A flap is needed over the controls of a robotic mower, to keep rain, leaves and curious fingers off them.

Datum: middle of the console's face, below the hinge axis; y forward, z up.

- Hinge axis: z = 14, on 3 mm pins whose heads seat at x = ±66. Fixed lugs fill |x| = 53.6 to 63, with tops at z = 17.
- To be covered: a knob at (-16.5, -47), with a dial of 37 mm radius and 3.7 high, a pointer that reaches 42 mm and is 3.1 high, and a grip within 25 mm that is 15.5 high; a 24 mm switch at (46, -70); a display at y = -130; keys back to y = -185.
- Catch: an 8 x 3 magnet in the console at y = -191.6, top at z = 3.5.
- Behind: another control begins at y = -204.5.
- Sides: the console is flat to |x| = 68.
- Open, it must lie back on the body, whose top is at z = 10 from y = 22 on.
- It gets dropped open, daily, in any weather. 20,000 a year.

Being dropped open every day asks for toughness in a thin wall, so the lid is polycarbonate, in a grade stabilised against sunlight. It is moulded as a shallow tray.

The tray is 132 mm wide and starts at y = -203, just ahead of the control behind it. Walls and roof are 2.5 mm. The roof's underside lies at z = 17.15, which clears the knob by 1.6 mm.

Each side wall has a 3.35 mm eye that turns on the hinge pin, between its head and the lugs. Two slots in the roof let the lugs pass as the lid swings over. The side walls' front edges slope back beneath the hinge, so that they don't strike the console on the way. Opened, the lid rests on the body and needs no stop of its own.

With side walls alone, the lid would let rain, leaves and fingers in from ahead: it would be open there from the console to the roof, 17 mm high, behind a 12 mm gap between lid and body. So an apron hangs from the roof between the two slots, 2.5 mm thick, with its front face at y = 5 and its lower edge at z = 4.5. This swings within 10.8 mm of the hinge axis, and so clears the console at 14 mm and the knob's pointer at 12 mm. The 4.5 mm slit left under it is too low for a finger, but wind can still drive some spray through.

At the rear, a boss brings a second 8 x 3 magnet down to z = 5. The 1.5 mm gap to the console's magnet keeps them from striking each other.

The part in CadQuery (millimetres):

```python
"""Lid. Covers keypad and height knob. A pair of magnets keeps it shut; open, it lies on the body.

Drawn in the mower's frame, where the brief's datum is at (0, 178, 224); the axes point the same way.
"""

from math import radians, tan
import cadquery as cq

THIN = 2.5
THIN_BLEND = THIN / 2
ROOT = 0.8
CONSOLE_Z = 224
LID_X = 66
LID_Y = (-25, 188)
LID_PIN = (178, 238)
LID_CATCH = (0, -13.6)
APRON_X, APRON_Y, APRON_Z = 51.5, (180.5, 183), CONSOLE_Z + 4.5  # between the slots; swings clear of console and knob
CATCH_Z, CATCH_GAP, MAGNET_SEAT, MAGNET_T = CONSOLE_Z + 3.5, 1.5, 8.15, 3
HINGE_EYE = 3.35
LUG_T = 3.6
LUG_GAP = 2.2
LUG_PLAY = 0.5
LUG_W = 2 * LUG_T + LUG_GAP + LUG_PLAY


def slope(angle):
    return tan(radians(angle))


def block(x, y0, y1, z0, z1, r, draft=1):
    """A drafted prism from -x to x with its outline at z0, narrowing toward z1."""
    inset = abs(z1 - z0) * slope(draft)
    wide = cq.Sketch().rect(2 * x, y1 - y0).vertices().fillet(r)
    narrow = cq.Sketch().rect(2 * (x - inset), y1 - y0 - 2 * inset).vertices().fillet(r - inset)
    return (
        cq.Workplane("XY", origin=(0, (y0 + y1) / 2, z0))
        .placeSketch(wide, narrow.moved(cq.Location(cq.Vector(0, 0, z1 - z0))))
        .loft(ruled=True)
    )


def peg(at, z0, z1, d, draft=1):
    """A drafted pin of diameter d at z0, narrowing toward z1."""
    height = abs(z1 - z0)
    up = cq.Vector(0, 0, 1 if z1 > z0 else -1)
    return cq.Workplane(
        obj=cq.Solid.makeCone(d / 2, d / 2 - height * slope(draft), height, cq.Vector(*at, z0), up)
    )


def lid_cut():
    y, z = LID_PIN
    return (
        cq.Workplane("YZ")
        .polyline([(y - 5, CONSOLE_Z - 1), (LID_Y[1] - 1, z - 2), (LID_Y[1], z + 6), (260, z + 6), (260, CONSOLE_Z - 1)])
        .close()
        .extrude(100, both=True)
    )


LID_UNDER, LID_SLOT_Y = LID_PIN[1] + 3.15, LID_PIN[0] - 4.2


def lid_slots():
    """The lugs pass through these as the lid swings over."""
    wall = LID_X - THIN - (LID_UNDER - CONSOLE_Z) * slope(1)
    inner = LID_X - THIN - LUG_W - 0.8
    x, y = (inner + wall) / 2, (LID_SLOT_Y + LID_Y[1] + 2) / 2
    return (
        cq.Workplane("XY", origin=(0, 0, LID_UNDER))
        .pushPoints([(-x, y), (x, y)])
        .rect(wall - inner, LID_Y[1] + 2 - LID_SLOT_Y)
        .extrude(THIN)
    )


catch = CATCH_Z + CATCH_GAP
back = LID_Y[1] + 30

lid = block(LID_X, LID_Y[0], back, CONSOLE_Z, LID_UNDER + THIN, 12).faces(">Z").edges().fillet(3)
room = block(LID_X - THIN, LID_Y[0] + THIN, back - THIN, CONSOLE_Z, LID_UNDER, 12 - THIN)
lid = lid.cut(room.faces(">Z").edges().fillet(THIN_BLEND))

# the radius ends at the slots
rear = cq.Workplane("XY", origin=(-LID_X, LID_SLOT_Y, CONSOLE_Z)).box(
    2 * LID_X, LID_Y[1] + 2 - LID_SLOT_Y, LID_UNDER - CONSOLE_Z, centered=False
)
lid = lid.cut(room.intersect(rear))

lid = (
    lid.union(peg(LID_CATCH, LID_UNDER + 1, catch, MAGNET_SEAT + 4.2))
    .edges(cq.selectors.NearestToPointSelector((*LID_CATCH, LID_UNDER)))
    .fillet(ROOT)
)

hinge_holes = cq.Workplane("YZ", origin=(0, *LID_PIN)).circle(HINGE_EYE / 2).extrude(LID_X + 1, both=True)
lid = lid.cut(lid_cut()).cut(lid_slots()).cut(hinge_holes)

# keeps rain, leaves and fingers out from ahead
lid = (
    lid.union(block(APRON_X, *APRON_Y, LID_UNDER + 1, APRON_Z, 1))
    .edges(
        cq.selectors.BoxSelector(
            (-APRON_X - 0.1, APRON_Y[0] - 0.1, LID_UNDER - 0.01),
            (APRON_X + 0.1, APRON_Y[1] + 0.1, LID_UNDER + 0.01),
        )
    )
    .fillet(ROOT)
)

magnet = cq.Workplane("XY", origin=(*LID_CATCH, catch)).circle(MAGNET_SEAT / 2).extrude(MAGNET_T)
bore = peg(LID_CATCH, catch + MAGNET_T, LID_UNDER, 6.8).faces(">Z").edges().fillet(ROOT)
lid = lid.cut(magnet).cut(bore)

result = lid
```
